Two of these, joined face to face at the mid-plane, make the front caster wheel of a robotic mower, which rolls over turf, grit and paving under as much as 155 N. The 8 mm axle runs 50 mm above the ground in two ball bearings, 22 mm across and 7 mm wide, whose inner faces stand 9 mm either side of the mid-plane; a round cap, 28 mm across with a snap ring 4 mm below its face, closes one end of the hub, and the bent rod that carries the axle passes 28 mm from the mid-plane on the other. The yearly need is 80,000 pieces, and no clippings may pack inside the wheel.

A closed hollow wheel keeps grass out, but cannot be moulded in one piece. Split at the mid-plane, each half opens straight off its core, and the two are welded with a hot plate. This takes 0.5 mm off each half: if the joint faces lay at the mid-plane, the wheel would come out about 1 mm too narrow, and each bearing 0.5 mm too near the mid-plane. Rim, hub and webs are therefore moulded 0.5 mm past it. PA6 is tough and wears slowly on grit, but swells too much for the bearing seat, so the half is of PBT, which also wears well and can be welded.

- **One tool:** a peg and a socket stand opposite each other at 32 mm radius, so a half turned over fits its own copy. The hot plate is hollowed to clear the peg, so within 4.5 mm of the middle of peg and socket the webs end at the mid-plane, with nothing to melt; this also keeps melt out of the socket.
- **Size:** 50 mm radius and, once welded, 23 mm half width. The broad tread spares soft turf and leaves 5 mm to the rod.
- **Walls:** 2.8 mm, with the outer edge rounded. Six webs, 1.5 mm thick at the mid-plane, carry the rim's load to the hub.
- **Bearing seat:** 21.85 mm, a press of 0.15 mm on the 22 mm ring, with a shoulder 9 mm from the mid-plane. In damp air PA6 grows by about 0.7%, 0.15 mm across the seat, and by more on wet turf, so all the press would be lost and the ring would work loose. Damp widens a PBT seat by less than 0.2%, 0.04 mm, and the sun, at 40 °C, by about as much again, since the plastic outgrows the steel ring; some 0.07 mm of press is left.
- **Mouth:** 28 mm, with a shallow groove for the cap's ring. The other half's mouth stays open for the axle. The cap's designer is asked for PBT as well, since a PA6 cap would swell by about 0.2 mm in a mouth that hardly grows.

CAD program (build123d, mm):

```python
"""Caster half. Two are welded together at z = 0; each holds a 608 bearing."""

import math
from build123d import *

DRAFT = 1
RIB = 1.8
GRIP = 0.15  # the press of the bearing in its PBT seat
MELT = 0.5  # stock on each joint face for hot-plate welding
CASTER_R = 50
CASTER_WIDTH = 46
CAP_RING = 0.35
CASTER_BEARING, CASTER_CAP, CAP_RING_DEEP = 9, 28, 4
CUT = Mode.SUBTRACT
FRONT = Plane.XZ  # (x, z); its levels run toward -y


def outline(points, radius=0, grow=0, plane=Plane.XY):
    """A sketch of straights and corner radii, grown outward by grow. A point's third number is its own radius."""
    area = sum(a[0] * b[1] - a[1] * b[0] for a, b in zip(points, [*points[1:], points[0]]))
    points, ends = list(points if area > 0 else reversed(points)), []
    for before, point, after in zip([points[-1], *points], points, [*points[1:], points[0]]):
        here = Vector(point[:2])
        come, go = (here - Vector(before[:2])).normalized(), (Vector(after[:2]) - here).normalized()
        turn = math.atan2(come.cross(go).Z, come.dot(go))
        out = Vector(come.Y + go.Y, -come.X - go.X).normalized()
        here += out * grow / math.cos(turn / 2)
        r = point[2] if len(point) > 2 else radius
        if r and abs(turn) > 1e-3:
            r = max(r + grow * math.copysign(1, turn), 0.3)
            reach = r * math.tan(abs(turn) / 2)
            ends.append((here - come * reach, here - out * math.copysign(r / math.cos(turn / 2) - r, turn), here + go * reach))
        else:
            ends.append((here,))
    with BuildSketch() as sketch:
        with BuildLine():
            for corner, following in zip(ends, [*ends[1:], ends[0]]):
                if len(corner) == 3:
                    ThreePointArc(*corner)
                Line(corner[-1], following[0])
        make_face()
    return plane * sketch.face()


def drafted(points, start, end, radius=0, grow=0, draft=DRAFT, plane=Plane.XY):
    """An outline extruded from level start to level end, narrowing on its way by the draft."""
    first = outline(points, radius, grow, plane.offset(start))
    if not draft:
        return Solid.extrude(first, plane.z_dir * (end - start))
    last = outline(points, radius, grow - abs(end - start) * math.tan(math.radians(draft)), plane.offset(end))
    return Solid.make_loft([first.outer_wire(), last.outer_wire()], ruled=True)


def profile(points, radius=0):
    """A half section (r, z) to revolve about z."""
    return outline(points, radius, plane=Plane.XZ)


def bead(r, z, out, way=1):
    """The points of a low ring on a round face of radius r, in the order in which z rises (way 1) or falls."""
    return [(r, z - way * 0.7), (r + out, z - way * 0.2), (r + out, z + way * 0.2), (r, z + way * 0.7)]


def peg(x, y, root, tip, d, draft=DRAFT, plane=Plane.XY):
    """A round post from root to tip, d across at its tip."""
    long = abs(tip - root)
    base = Plane(plane.from_local_coords((x, y, root)), plane.x_dir, plane.z_dir * math.copysign(1, tip - root))
    if not draft:
        return Solid.make_cylinder(d / 2, long, base)
    return Solid.make_cone(d / 2 + long * math.tan(math.radians(draft)), d / 2, long, base)


def rib(a, b, root, tip, thick=RIB, draft=0.5):
    """A rib from a to b in plan, thick at its tip."""
    along = (Vector(b) - Vector(a)).normalized()
    across = Vector(-along.Y, along.X) * thick / 2
    corners = [tuple(p)[:2] for p in (Vector(a) - across, Vector(b) - across, Vector(b) + across, Vector(a) + across)]
    return drafted(corners, tip, root, draft=-draft)


r, half, wall, seat = CASTER_R, CASTER_WIDTH / 2, 2.8, CASTER_BEARING
with BuildPart() as shell:
    revolve(profile([(r, -MELT), (r - 0.7, half, 9), (CASTER_CAP / 2 + 0.4, half), (CASTER_CAP / 2, half - 0.4), *bead(CASTER_CAP / 2, half - CAP_RING_DEEP, CAP_RING, -1), (CASTER_CAP / 2, seat + 7.5), (11.4, seat + 7.5), (11 - GRIP / 2, seat + 7), (11 - GRIP / 2, seat), (9.6, seat), (9.5, -MELT), (12.6, -MELT), (12.7, seat - 3), (13.7, seat - 1),
                     (13.8, seat + 4), (CASTER_CAP / 2 + 2.5, seat + 6), (CASTER_CAP / 2 + 2.6, half - wall), (r - wall - 0.6, half - wall, 6.2), (r - wall, -MELT)]), Axis.Z)
    web = [(12, -MELT), (r - 1.5, -MELT), (r - 2, half - 1.5, 7.5), (CASTER_CAP / 2 + 1, half - 1.5), (CASTER_CAP / 2 + 1, seat + 6), (12, seat + 4)]
    web = rib((10, 0), (r, 0), half, -MELT, 1.5) & drafted(web, -5, 5, draft=0, plane=FRONT)
    add([web.rotate(Axis.Z, a) for a in range(30, 360, 60)])
    # no stock round the peg and the socket, where the hot plate clears the peg
    add([peg(0, y, 0, -1, 9, 0) for y in (32, -32)], mode=CUT)
    add([peg(0, 32, half - 2, 0, 3.2, 0.5), peg(0, -32, half - 2, 0, 6.5)])
    add(peg(0, 32, 0, -3, 3))
    add(peg(0, -32, 0, half - 4, 2.7, 0.8), mode=CUT)

result = shell.part
```
